Heights here are from the axis of the motor that drives this upright shaft, in the arm of a toy quadcopter. The shaft runs in two bronze bushes of 1.5 mm bore, one from 0.62 to 3.12 above, its 3.8 mm flange facing down, and one from 2.76 to 5.26 below in a hole that is closed at 5.4; between them it carries a plastic gear with a 1.48 mm bore from −2.6 to +0.2, whose height it must fix, and on top a plastic hub with a 1.38 mm bore from 3.6 to 7.4, where a step down to a 0.95 mm screw hole is to stop the shaft's end; the hub is fitted after the shaft is through the upper bush. It turns at up to 12,000 rpm, passes up to 5.5 mN·m, and hands 0.28 N of lift to the upper bush; we need 800,000 a year.

At 800,000 a year this is a heading job: cut wire, upset the collar, then grind the journals. Stainless 304 doesn't rust under the thin film of oil from the bushes.

A collar 2.6 mm across and 0.4 mm thick does two jobs. The gear is pressed up against its underside, which fixes the gear's height, and lift draws its top against the upper bush, with 0.02 mm of play. The contact ring carries only about 0.1 MPa.

The journals are 1.46 mm, for 0.04 mm of play in the bushes. Under the gear the shaft is 1.5 mm, an interference fit that a knurl will reinforce. The nose is thinner, 1.4 mm, so that even with a knurl raised by 0.06 mm it still passes the 1.5 mm bush before the hub goes on.

The shaft is 12.4 mm long and ends 0.4 mm above the floor of the lower hole, so it never rubs there. Both ends are chamfered to start the fits, the lower by 0.3 mm and the upper by only 0.15 mm, so that the upper end face is 1.1 mm across and stops on the step. With 0.3 mm there too, the face would be only 0.8 mm, and would slip about 0.08 mm into the hub's 0.95 mm screw hole before the chamfer wedged on its rim. Twist is no concern: 16 × 5.5 / (π × 1.4³) = 10 MPa.

CAD program (CadQuery, mm):

```python
"""Rotor shaft."""

import cadquery as cq

CHAMFER = 0.3
NOSE_CHAMFER = 0.15  # leaves an end face that stops on the step round the hub's screw hole
CROWN_BACK = 2.6
CROWN_HUB_Z = -0.2
SHAFT, JOURNAL, SHAFT_NOSE, SHAFT_FOOT, SHAFT_TOP = 1.5, 1.46, 1.4, -5.0, 7.4  # the nose passes the upper bush with its knurl
SHAFT_COLLAR, COLLAR_Z = 2.6, (-CROWN_HUB_Z, 0.6)
HUB_FOOT = 3.6


def post(diameter, z0, z1):
    """A round post of that diameter from z0 to z1."""
    return cq.Workplane("XY", origin=(0, 0, z0)).circle(diameter / 2).extrude(z1 - z0)


def make_rotor_shaft():
    # drawn plain: the knurls under the crown gear, which is pressed up to the collar, and under the hub stand 0.06 larger
    return (
        post(JOURNAL, SHAFT_FOOT, HUB_FOOT)
        .union(post(SHAFT, -CROWN_BACK, COLLAR_Z[0]))
        .union(post(SHAFT_COLLAR, *COLLAR_Z))
        .union(post(SHAFT_NOSE, HUB_FOOT, SHAFT_TOP))
        .faces("<Z").edges().chamfer(CHAMFER)
        .faces(">Z").edges().chamfer(NOSE_CHAMFER)
    )


result = make_rotor_shaft()
```
